- Top plate of a vacuum gripper; it joins the robot's tool flange to the frame below.
- Datum: tool axis; x across, y along the gripper.
- A 200 mm flange bears above, and a 200 mm clamping plate below. Its 100 mm spigot, six M10 screws on 160 and a 10 mm dowel at x = 80 pass through.
- Two 40 mm wide beams run below at x = ±160, from y = -680 to 525. They take M8 slot nuts anywhere.
- Posts at x = ±160, y = -660 take M8 screws from above.
- Two control boxes hang below, near y = -740, on M8 screws: at x = 50 and 170, y = -740; and x = -60 and -180, y = -745.
- Two 12 mm lines pass down near x = -30, y = -480.
- The gripper and its panel weigh 180 kg. Every kilogram saved here can be panel.
- 300 a year.

The beams give the length its stiffness, so the deck only has to spread the flange's load to them and carry the boxes. A flat plate of 6061-T6, 10 mm thick, does both.

It is 440 mm wide and runs from y = -790, over the boxes, to 525, where the beams end. Three windows, 220 mm wide, lie between the beams and take out about 4.2 kg. They leave a band of 110 mm over each beam, and 300 mm of unbroken plate round the flange. The window from y = -620 to -400 also lets the two lines through.

Each beam has four M8 screws of its own, at y = -380, -100, 100 and 470. The centre hole is 101 mm, so the clamping plate's spigot passes through and centres the deck to about 0.5 mm. The dowel's hole is 11 mm, as the dowel locates the clamping plate and not the deck.

The laser cuts outline and windows; the screw holes are drilled in a jig.

The model, in FreeCAD:

```python
"""Gripper deck."""

import math
import FreeCAD as App
import Part
from FreeCAD import Vector

CLEARANCE = {3: 3.4, 4: 4.5, 5: 5.5, 6: 6.6, 8: 9, 10: 11, 12: 13.5, 16: 17.5, 20: 22, 24: 26}
TOOL_PCD = 160
TOOL_N = 6
TOOL_M = 10
TOOL_BORE = 100
DECK_W, DECK_Y, DECK_T, DECK_WINDOW_W, DECK_WINDOWS, DECK_SCREWS_Y = 440, (-790, 525), 10, 220, [(-620, -400), (-350, -150), (150, 450)], (-380, -100, 100, 470)
BEAM_X = 160
POST_Y = -660
VALVE_BOX = (180, 100, 56)
TERMINAL_BOX = (200, 90, 50)
BOX_SCREWS = 120


def circle(pcd, n, start=0):
    angles = [math.radians(start + 360 * k / n) for k in range(n)]
    return [Vector(pcd / 2 * math.cos(a), pcd / 2 * math.sin(a), 0) for a in angles]


def oblong(w, h, r, x=0, y=0):
    box = Part.makeBox(w, h, DECK_T, Vector(x - w / 2, y - h / 2, 0))
    return box.makeFillet(r, [e for e in box.Edges if e.BoundBox.ZLength > DECK_T / 2])


def drilled(places, d, depth):
    return [Part.makeCylinder(d / 2, depth, p) for p in places]


def cleared(places, m, depth):
    return drilled(places, CLEARANCE[m], depth)


TOOL_SCREWS, TOOL_PIN = circle(TOOL_PCD, TOOL_N, 30), Vector(TOOL_PCD / 2, 0, 0)
DECK_SCREWS = [Vector(way * BEAM_X, y, 0) for way in (-1, 1) for y in DECK_SCREWS_Y]
POST_SCREWS = [Vector(way * BEAM_X, POST_Y, 0) for way in (-1, 1)]
VALVE_BOX_AT = Vector(VALVE_BOX[0] / 2 + 20, DECK_Y[0] + VALVE_BOX[1] / 2, 0)
TERMINAL_BOX_AT = Vector(-(TERMINAL_BOX[0] / 2 + 20), DECK_Y[0] + TERMINAL_BOX[1] / 2, 0)
BOX_FEET = [box + Vector(way * BOX_SCREWS / 2, 0, 0) for box in (VALVE_BOX_AT, TERMINAL_BOX_AT) for way in (-1, 1)]

deck = oblong(DECK_W, DECK_Y[1] - DECK_Y[0], 12, 0, sum(DECK_Y) / 2)
holes = drilled([Vector(0, 0, 0)], TOOL_BORE + 1, DECK_T)
windows = [oblong(DECK_WINDOW_W, b - a, 30, 0, (a + b) / 2) for a, b in DECK_WINDOWS]
cuts = cleared(TOOL_SCREWS + [TOOL_PIN], TOOL_M, DECK_T) + cleared(DECK_SCREWS + POST_SCREWS + BOX_FEET, 8, DECK_T)

result = deck.cut(holes + windows + cuts)
Part.show(result)
```
